This part presses on the pin of a radiator valve. Measure heights from the valve's seating face, on which the thermostatic head rests: the pressing face is at 11.9, and the pin is 4 mm across or more.

Below 11.4 is a toothed opening, 19.7 mm clear, which the part enters when there is no valve to stop it. Above that is a 28.4 mm bore, widening slightly upward, in which it should guide itself. A return spring, 26.5 mm outside and 24.1 mm inside, stands on the ledge at 11.4 and pushes up against this part at 27.7 with 6 N.

A second spring, 7.2 mm outside and 4.6 mm inside, presses down on it at 14.9 with 93 to 140 N. Round that spring come a rod's four arms, 90° apart, 5.4 mm wide and 14.4 mm across, with barbs to 16.2 mm. The barbs pull upward at 27.7 on faces that rise outward at 15°. The arms must be free to go down 10 mm, until their tips land at 14.9. From 37.5 up the rod is a tube, 8.2 mm inside and narrowing slightly upward, which keeps the spring straight; below that, this part must.

Half a million a year.

Two springs, a rod and a pin meet here, so the shape is a cup with a flange, moulded in PA6-GF30.

The face is 8 mm across, so a pin need not be central. On a 4 mm pin 140 N gives 11 MPa. The floor behind it is 3 mm thick and carries a 4.2 mm guide pin that reaches up to 36 and keeps the long spring from buckling sideways below the rod's tube.

The cup is 14.8 mm inside, for the arms, and 18.8 mm outside, to pass the toothed opening. Four windows take the barbs. Their upper edges are raked at 15° to match, and they run out at the bottom, so the mould's cavity forms them without slides.

At 27.7 the cup widens to a flange 28.2 mm across and 2.3 mm thick. It seats the return spring and slides in the bore with about 0.3 mm a side at that height. A flat on its edge takes the mould's gate, so that no stub rubs on the bore.

CAD program (FreeCAD, mm):

```python
"""Pressure sleeve."""

import math

import FreeCAD as App
import Part
from FreeCAD import Vector

PLAY, FIT = 0.3, 0.1  # a side, between moulded pieces that move, and that are snapped together
BODY_BORE = 14.2
CLOSING, LIFT, FACE_R = 11.5, 0.4, 4  # the closing dimension of M30 x 1.5 valves, and the lift for 2 K
FACE_Z = CLOSING + LIFT
ARM_ANGLES = range(0, 360, 90)
ARM_R = 7.2
BARB = 0.9
CATCH_Z = 27.7
SLEEVE_Z, SLEEVE_FLOOR, SLEEVE_BORE, SLEEVE_R, SLEEVE_TOP, WINDOW_W = 12.9, 14.9, 7.4, 9.4, 30, 6.1
PIN_R, PIN_TOP = 2.1, 36
GATE_FLAT = BODY_BORE - 0.7  # a flat on the sleeve's flange keeps the gate's stub off the socket's bore
BARB_RAKE = 15  # the load draws the hooks in


def rise(length, degrees=0.6):
    """What a draft or slope adds over a length."""
    return length * math.tan(math.radians(degrees))


def polygon_face(points):
    """A flat face inside a closed outline."""
    return Part.Face(Part.makePolygon(points + points[:1]))


def turned(points, arc=360):
    """An (r, z) outline revolved about z: a ring, or a sector centred on +x."""
    face = polygon_face([Vector(r, 0, z) for r, z in points])
    ring = face.revolve(Vector(0, 0, 0), Vector(0, 0, 1), arc)
    return ring.rotated(Vector(0, 0, 0), Vector(0, 0, 1), -arc / 2)


def sleeve_window():
    """A piece of a ring, cut to the width of a radial bar that narrows toward the top."""
    seat = (ARM_R + BARB + PLAY, CATCH_Z + rise(BARB + PLAY, BARB_RAKE))
    wide = WINDOW_W / 2
    narrow = wide - rise(SLEEVE_TOP - FACE_Z)
    outline = [(-wide, FACE_Z), (wide, FACE_Z), (narrow, SLEEVE_TOP), (-narrow, SLEEVE_TOP)]
    bar = polygon_face([Vector(1, y, z) for y, z in outline]).extrude(Vector(SLEEVE_R + 1, 0, 0))
    return turned([(ARM_R - 0.2, FACE_Z), (SLEEVE_R + 1, FACE_Z), (SLEEVE_R + 1, CATCH_Z), seat, (ARM_R, CATCH_Z)], 120).common(bar)


# Face for the valve's pin, cup, flange that runs in the socket, and a pin that guides the spring
sleeve = turned([(0, FACE_Z), (FACE_R, FACE_Z), (FACE_R + 1, SLEEVE_Z), (SLEEVE_R - 1, SLEEVE_Z), (SLEEVE_R - 0.2, SLEEVE_Z + 0.8), (SLEEVE_R, CATCH_Z),
                 (BODY_BORE - FIT, CATCH_Z), (BODY_BORE - FIT, SLEEVE_TOP), (SLEEVE_BORE + 0.5, SLEEVE_TOP), (SLEEVE_BORE, SLEEVE_TOP - 0.8), (SLEEVE_BORE - 0.12, SLEEVE_FLOOR),
                 (PIN_R, SLEEVE_FLOOR), (PIN_R - 0.2, PIN_TOP - 1), (PIN_R - 0.7, PIN_TOP), (0, PIN_TOP)])

window = sleeve_window()
for angle in ARM_ANGLES:
    sleeve = sleeve.cut(window.rotated(Vector(0, 0, 0), Vector(0, 0, 1), angle))

sleeve = sleeve.cut(Part.makeBox(5, 40, 100, Vector(GATE_FLAT, -20, -50)))

result = sleeve
Part.show(result)
```
